Fog rises through a duct into a robot's head and must reach four outlets in the roof of an ASA cap. This part joins duct and outlets. Origin on the duct's axis at the roof's underside, front −y, mm.

- Duct: 40 outside, open end 29 below the roof. It is sealed by a rubber grommet for a 46 hole in a 2 mm wall. A drain hole in the duct, 4.5 below its end, takes condensate back.
- Outlets: 16 diameter, reaching 5 below the roof, at (±64, 0) and (±32, 55).
- The roof is flat to radius 87, but ends at y −78 in front, where a window slopes away. Beyond radius 87 it curves down gently.
- A metal frame lies 80 below the roof.
- No screws may show on the cap. Dilute hydrogen peroxide, almost no pressure.
- 200 a year.

A shallow funnel bonded under the roof meets this with one piece. I thermoform it from ABS, which bonds well to the ASA cap, with a 2 mm wall to suit the grommet.

The floor lies 39 mm below the roof and is flat round the 46 mm duct hole. Outside that it rises 12 mm toward the wall, so condensate runs back to the duct's drain. The wall opens slightly upward, which lets the part leave its form.

No outlet is centred ahead of the duct and the window cuts off the front, so I centre the funnel 9 mm behind the duct. The duct hole is then 9 mm off the funnel's own middle. With an inside radius of about 75 mm the wall clears every outlet. The bonding flange, 85 mm in radius, ends at y −76, on the flat. At the rear it passes the flat by 7 mm, where the roof has dropped only about 0.2 mm, and the adhesive fills that.

The model, in FreeCAD:

```python
"""Mist manifold. A funnel that is bonded under the head cap.

Its origin is under its own middle, 9 behind the duct's axis, on the ground that the robot stands on: the roof's underside is at z = 1559.
"""

import math
import FreeCAD as App
import Part
from FreeCAD import Vector

WALL = 3  # thermoformed covers
HEAD_TOP = 1562
MANIFOLD_Y, MANIFOLD_Z, MANIFOLD_R, MANIFOLD_T, MANIFOLD_HOLE = 9, 1520, 85, 2, 46


def outline(points):
    """A polygon of (radius, height); a third number rounds that corner."""
    corners = []
    for i, p in enumerate(points):
        before, after = points[i - 1], points[(i + 1) % len(points)]
        corner = Vector(p[0], 0, p[1])
        if len(p) > 2:
            u = (Vector(before[0], 0, before[1]) - corner).normalize()
            v = (Vector(after[0], 0, after[1]) - corner).normalize()
            half = u.getAngle(v) / 2
            reach = p[2] / math.tan(half)
            middle = (u + v).normalize() * (p[2] / math.sin(half) - p[2])
            corners.append([corner + u * reach, corner + middle, corner + v * reach])
        else:
            corners.append([corner])
    edges = []
    for c, following in zip(corners, corners[1:] + corners[:1]):
        if len(c) > 1:
            edges.append(Part.Arc(*c).toShape())
        edges.append(Part.LineSegment(c[-1], following[0]).toShape())
    return Part.Face(Part.Wire(edges))


def inset(points, depth):
    """The open line that runs at this depth to the left of the given one, with its radii to suit."""
    ways = [Vector(b[0] - a[0], b[1] - a[1], 0).normalize() for a, b in zip(points, points[1:])]
    line = []
    for p, u, v in zip(points, [ways[0], *ways], [*ways, ways[-1]]):
        step = Vector(-u.y - v.y, u.x + v.x, 0) * (depth / (1 + u.dot(v)))
        radius = [p[2] - depth * (1 if u.cross(v).z > 0 else -1)] if len(p) > 2 else []
        line.append((p[0] + step.x, p[1] + step.y, *[r for r in radius if r > 0.01]))
    return line


def turned(profile):
    """A profile of (radius, height) revolved about z."""
    return outline(profile).revolve(Vector(0, 0, 0), Vector(0, 0, 1), 360)


MANIFOLD_LINE = [(0, MANIFOLD_Z), (38, MANIFOLD_Z, 12), (76, MANIFOLD_Z + 12, 8), (77.5, HEAD_TOP - WALL - MANIFOLD_T, 1), (MANIFOLD_R, HEAD_TOP - WALL - MANIFOLD_T)]

part = turned(MANIFOLD_LINE + inset(MANIFOLD_LINE, MANIFOLD_T)[::-1])
hole = Part.makeCylinder(MANIFOLD_HOLE / 2, 16, Vector(0, -MANIFOLD_Y, MANIFOLD_Z - 8))

result = part.cut(hole)
Part.show(result)
```
